- Takes 3.5 W from a plug-in module's lid into air flowing front to rear at 2 m/s. The lid may run 45 K above the entering air.
- Sizes in mm: x forward from the host connector's posts, y from the middle, z from the board.
- The cage's roof spans z 9.55 to 9.8, with a window x 0 to 31, y ±7.1. The sink rests on the roof when the port is empty.
- A seated module's lid is at z 9.25, but its nose may enter as high as z 9.55, from the front. 100 swaps.
- Two spring bars, 1.8 wide, cross at x 7.2 and 23.1. They press on the middle with 7 to 12 N and rise toward both sides.
- A fixed light pipe, 2.4 wide, runs along y 0, its underside at z 12.9, falling to 12.0 from x 31 to 34.7. The sink may lift 0.7 beneath it.
- Room: x −13.5 to 36, y ±9.5, up to z 18. Mass 7 g at most.
- Yearly need: 300,000.

The lid slides and varies in height, so the sink must ride on it. A pad of 30.6 × 13.8 hangs through the window with 0.2 mm of play, down to z 8.95, and a module lifts it 0.3 mm. The front bevel rises at 30° to z 9.55, so even the highest nose meets a slope.

Aluminium 6063 suits an extruded comb and the mass limit: 2.27 cm³ weighs 6.1 g, where copper would weigh 20 g. Gaps 1.7 wide and 4.2 deep can be extruded. The middle lane is 3.0 wide and leaves the light pipe 0.3 mm a side.

A 1.8 mm saw cross-cuts the fins into 90 pins, which gives about 2,900 mm² with the base. At 50 W/m²K that is 24 K above the air; the full rise is to be tested.

Two grooves, 2.1 wide, take the spring bars and keep the sink from sliding. The piece is anodised black.

The model, in FreeCAD:

```python
"""Heat sink."""

from math import radians, tan
import FreeCAD as App
import Part
from FreeCAD import Vector

T = 0.25
PORT_H = 8.8
UNDER = 0.5
SILL = UNDER + T  # the port's floor, on which the module slides
TOP = SILL + PORT_H + T
STOP_X = 0
WINDOW_FRONT, WINDOW_HALF = 31, 7.1
CLIP_X = 15.15
BAR_X = 7.95
BAR_W = 1.8
SINK_REAR, BASE_TOP, SINK_TOP = -11.9, 11.25, 15.45
FIN_L, FIN_W, FIN_R, ROW_PITCH, COLUMN_PITCH, FIRST_COLUMN, GROUP_X = 1.2, 1.5, 0.25, 3.0, 3.2, 2.25, 9.9
CUT_W = ROW_PITCH - FIN_L
GROUPS = ((CLIP_X - GROUP_X, range(-5, 1)), (CLIP_X, range(-2, 3)), (CLIP_X + GROUP_X, range(4)))  # six, five and four rows
ROWS = [x + i * ROW_PITCH for x, steps in GROUPS for i in steps]
COLUMNS = [FIRST_COLUMN + i * COLUMN_PITCH for i in range(3)]
SINK_FRONT, SINK_HALF = max(ROWS) + FIN_L / 2, max(COLUMNS) + FIN_W / 2
CUTS = sorted({round(x + way * ROW_PITCH / 2, 2) for x in ROWS for way in (-1, 1)})[:-1]
GROOVES, GROOVE_W, GROOVE_Z = (CLIP_X - BAR_X, CLIP_X + BAR_X), BAR_W + 0.3, 10.7
PAD_Z, PAD_PLAY, BEVEL_H, REAR_BEVEL_H, BEVEL_ANGLE = 8.95, 0.2, 0.6, 0.2, 30
PAD_REAR, PAD_FRONT, PAD_HALF = STOP_X + PAD_PLAY, WINDOW_FRONT - PAD_PLAY, WINDOW_HALF - PAD_PLAY


def mirrored(points):
    """The same points on the other side of u = 0, in reverse order."""
    return [(-u, v) for u, v in reversed(points)]


def comb():
    """The sink's section in y, z above the pad: six fins over a base."""
    fins = [(y + way * FIN_W / 2, z) for y in COLUMNS for way, z in ((-1, BASE_TOP), (-1, SINK_TOP), (1, SINK_TOP), (1, BASE_TOP))]
    half = fins[:-1] + [(SINK_HALF, TOP)]
    return half + mirrored(half)


def prism(points, direction):
    """The closed polygon through the points, extruded."""
    return Part.Face(Part.makePolygon(points + points[:1])).extrude(direction)


sink = prism([Vector(SINK_REAR, y, z) for y, z in comb()], Vector(SINK_FRONT - SINK_REAR, 0, 0))
sink = sink.makeFillet(FIN_R, [e for e in sink.Edges if e.BoundBox.XLength > 1])

# Cross-cuts part the fins into pins; the two wide ones have a groove, in which a crossbar holds the sink lengthwise
for places, width, z in ((CUTS, CUT_W, BASE_TOP), (GROOVES, GROOVE_W, GROOVE_Z)):
    for x in places:
        sink = sink.cut(Part.makeBox(width, 30, 10, Vector(x - width / 2, -15, z)))

# The pad under the base rides on the module, bevelled at both ends
slope = tan(radians(BEVEL_ANGLE))
pad = prism(
    [
        Vector(x, -PAD_HALF, z)
        for x, z in (
            (PAD_REAR, TOP),
            (PAD_REAR, PAD_Z + REAR_BEVEL_H),
            (PAD_REAR + REAR_BEVEL_H / slope, PAD_Z),
            (PAD_FRONT - BEVEL_H / slope, PAD_Z),
            (PAD_FRONT, PAD_Z + BEVEL_H),
            (PAD_FRONT, TOP),
        )
    ],
    Vector(0, 2 * PAD_HALF, 0),
)

result = sink.fuse(pad).removeSplitter()
Part.show(result)
```
